Two short pistons, back to back in one bore, drive the fingers of a small air gripper; 3,000 are needed a year. Distances are in mm from the middle of the bore.

- The bore is 7.99 in diameter, anodised and polished, and straight out to 5.85.
- Air at 6 to 8 bar enters at the middle through a 2 mm hole in the bore's wall, and must reach both pistons at rest.
- At rest the finger's round nose, 4.8 wide, touches the piston at 5.4, 0.6 above the axis. The stroke is 2.3 outward, and over it the nose sinks to 0.35 above the axis.
- Only about 4 N pushes the piston home, so the seal must run lightly. It is a soft NBR O-ring, 6 x 1, and must stay in the straight bore.
- The piston carries a 4 x 2 disc magnet that works a switch outside the bore.

Brass C360 turns quickly, slides well on the anodised bore and doesn't shield the magnet, as steel would.

The piston is 7.95 mm in diameter and 5.3 mm long, so the pair stand 0.2 mm apart at rest. A 5.6 mm boss on the inner end leaves a ring-shaped space around it, into which the inlet opens.

The O-ring's groove is 6.35 mm in diameter and 1.3 mm wide, and starts 1.5 mm from the inner end. The squeeze is about 16%, low enough for the weak return push. At full stroke the groove ends 5.2 mm from the middle, 0.6 mm inside the straight bore.

The magnet sits in a 4.1 mm seat, 2.5 mm deep, in the inner end, which leaves 1.1 mm of metal under the groove. The outer face keeps a 5 mm flat, just wide enough for the finger's nose at its height above the axis.

The model, in build123d:

```python
"""Piston; its origin is the middle of the inner end, 0.1 mm from the middle of the bore at rest, and z points outward."""

from build123d import *

PIVOT_X = 6.75
NOSE_X = -0.15
NOSE_R = 1.2
PISTON_D, PISTON_GAP = 7.95, 0.2  # open, the pistons stand just apart
PISTON_L = PIVOT_X + NOSE_X - NOSE_R - PISTON_GAP / 2
PISTON_BOSS_D, PISTON_BOSS_L = 5.6, 0.6  # keeps the inlet clear
PISTON_FACE_D, PISTON_CROWN, PISTON_CHAMFER = 5, 0.4, 0.2
GLAND_D, GLAND_W, GLAND_AT = 6.35, 1.3, 1.5  # 16% squeeze once stretched: about 2.5 N of drag, greased
MAGNET_SEAT_D, MAGNET_SEAT_DEPTH = 4.1, 2.5

r, edge = PISTON_D / 2, PISTON_CHAMFER
with BuildPart() as piston:
    with BuildSketch(Plane.XZ):
        Polygon((0, 0), (PISTON_BOSS_D / 2, 0), (PISTON_BOSS_D / 2, PISTON_BOSS_L), (r - edge, PISTON_BOSS_L), (r, PISTON_BOSS_L + edge),
                (r, PISTON_L - PISTON_CROWN), (PISTON_FACE_D / 2, PISTON_L), (0, PISTON_L), align=None)
        with Locations((GLAND_D / 2, GLAND_AT)):
            Rectangle(r, GLAND_W, align=(Align.MIN, Align.MIN), mode=Mode.SUBTRACT)
    revolve(axis=Axis.Z)
    with Locations(Plane.XY.reverse()):
        CounterSinkHole(MAGNET_SEAT_D / 2, MAGNET_SEAT_D / 2 + edge, MAGNET_SEAT_DEPTH, 90)

result = piston.part
```
